Job: carry a small servo motor's torque into the toothed belt of a robot's roll axis.

Interfaces, measured from the motor's mounting face:
- shaft 14 mm, 25 mm long, with a 5 mm parallel key from 9 to 21 mm;
- belt HTD 5M, 70 teeth, 9 mm wide, running from 11.2 to 20.2 mm;
- driven pulley with 56 teeth, 68.3 mm away. Its collar starts at 20.5 mm, comes within 21.3 mm of this shaft's axis, and stops the belt from wandering outward;
- the mounting bracket fills everything up to 8 mm, save a 50 mm hole round the shaft, of which the motor's spigot takes the first 3 mm.

Torque reaches 1.9 N m and reverses many times a minute; speed reaches 4,300 rpm. The belt room is dry and closed. The belt already hangs on the driven pulley when the motor, with this pulley on its shaft, is pushed in free end first. 300 a year.

With a 70-tooth belt, 56 driven teeth and centres of 68.3 mm, this pulley has 26 teeth and an outside diameter of 40.2 mm.

Only 12.5 mm lies between the bracket and the driven pulley's collar. The pulley takes 10.7 mm of it: a 1.2 mm flange and a 9.5 mm toothed face. That collar already guards the outer side of the belt, so the one flange sits on the motor's side, 2.2 mm above the teeth. The outer end stays open, so that it slides into the waiting belt.

The torque reverses, so a keyway carries it. One M4 set screw opposite the key only holds the pulley in place along the shaft. Its hole comes out in a groove, and a 6 mm screw stays well below the groove's floor.

7075 is strong enough for the teeth and keeps the inertia on the motor low. The blank is turned, then the grooves and the keyway are cut. Both edges of each groove are rounded to 0.4 mm where they meet the outside diameter, since sharp ones would cut into the roots of the belt's teeth.

CAD program (CadQuery, mm):

```python
"""Motor pulley. z = 0 is the back of its flange, 9.6 mm from the motor's mounting face, and z points to the shaft's free end."""

import math
import cadquery as cq

KEYWAY = {3: 1.4, 5: 2.3, 6: 2.8}  # DIN 6885: depth in the hub
ROLL_MOTOR_SHAFT = 14
ROLL_MOTOR_KEY = 5  # width
BELT_PITCH = 5
BELT_LAND = 0.57
GROOVE_WIDE = 3.2
GROOVE_DEEP = 2.3
GROOVE_EDGE = 0.4  # radius of a groove's edges, at the outside diameter
PULLEY_FACE, PULLEY_FLANGE, PULLEY_RIM = 9.5, 1.2, 2.2
PULLEY_CHAMFER = 0.3
ROLL_MOTOR_TEETH = 26
SET_SCREW = 4

PULLEY_LONG = PULLEY_FACE + PULLEY_FLANGE


def pulley_d(teeth):
    return teeth * BELT_PITCH / math.pi - 2 * BELT_LAND


def grooves(teeth, start, end):
    """Both edges of each are rounded, to spare the roots of the belt's teeth."""
    rim, half, r = pulley_d(teeth) / 2, GROOVE_WIDE / 2, GROOVE_EDGE
    out, floor = rim - r + 0.001, rim - GROOVE_DEEP  # the rounds pass the rim by a hair, for a clean cut
    lean = math.asin((half + r) / out)
    left = [
        (out * math.cos(lean) + r * math.cos(t), half + r + r * math.sin(t))
        for t in (lean, (lean - math.pi / 2) / 2, -math.pi / 2)
    ]
    right = [(x, -y) for x, y in left[::-1]]
    groove = (
        cq.Workplane("XY", origin=(0, 0, start))
        .moveTo(rim + 1, left[0][1])
        .lineTo(*left[0])
        .threePointArc(left[1], left[2])
        .lineTo(floor + half, half)
        .threePointArc((floor, 0), (floor + half, -half))
        .lineTo(*right[0])
        .threePointArc(right[1], right[2])
        .lineTo(rim + 1, right[2][1])
        .close()
        .extrude(end - start)
        .val()
    )
    return cq.Workplane("XY").polarArray(0, 0, 360, teeth).eachpoint(lambda at: groove.moved(at))


def flange_d(teeth):
    return pulley_d(teeth) + 2 * PULLEY_RIM


# The flange is at the back, so that the belt slides on from the front.
pulley = (
    cq.Workplane("XY")
    .circle(flange_d(ROLL_MOTOR_TEETH) / 2)
    .extrude(PULLEY_FLANGE)
    .edges("%CIRCLE")
    .chamfer(PULLEY_CHAMFER)
    .faces(">Z")
    .workplane()
    .circle(pulley_d(ROLL_MOTOR_TEETH) / 2)
    .extrude(PULLEY_FACE)
    .faces(">Z")
    .edges()
    .chamfer(PULLEY_CHAMFER)
    .faces(">Z")
    .workplane()
    .hole(ROLL_MOTOR_SHAFT)
    .edges("%CIRCLE")
    .edges(cq.selectors.RadiusNthSelector(0))
    .chamfer(PULLEY_CHAMFER)
)

keyway = cq.Workplane("XY").box(
    ROLL_MOTOR_SHAFT / 2 + KEYWAY[ROLL_MOTOR_KEY], ROLL_MOTOR_KEY, PULLEY_LONG, centered=(False, True, False)
)

set_screw_hole = (
    cq.Workplane("YZ", origin=(-pulley_d(ROLL_MOTOR_TEETH) / 2, 0, PULLEY_FLANGE + PULLEY_FACE / 2))
    .circle(SET_SCREW / 2)
    .extrude(pulley_d(ROLL_MOTOR_TEETH) / 2 - ROLL_MOTOR_SHAFT / 2 + 0.6)
)

result = (
    pulley.cut(grooves(ROLL_MOTOR_TEETH, PULLEY_FLANGE, PULLEY_LONG))
    .cut(keyway)
    .cut(set_screw_hole)
)
```
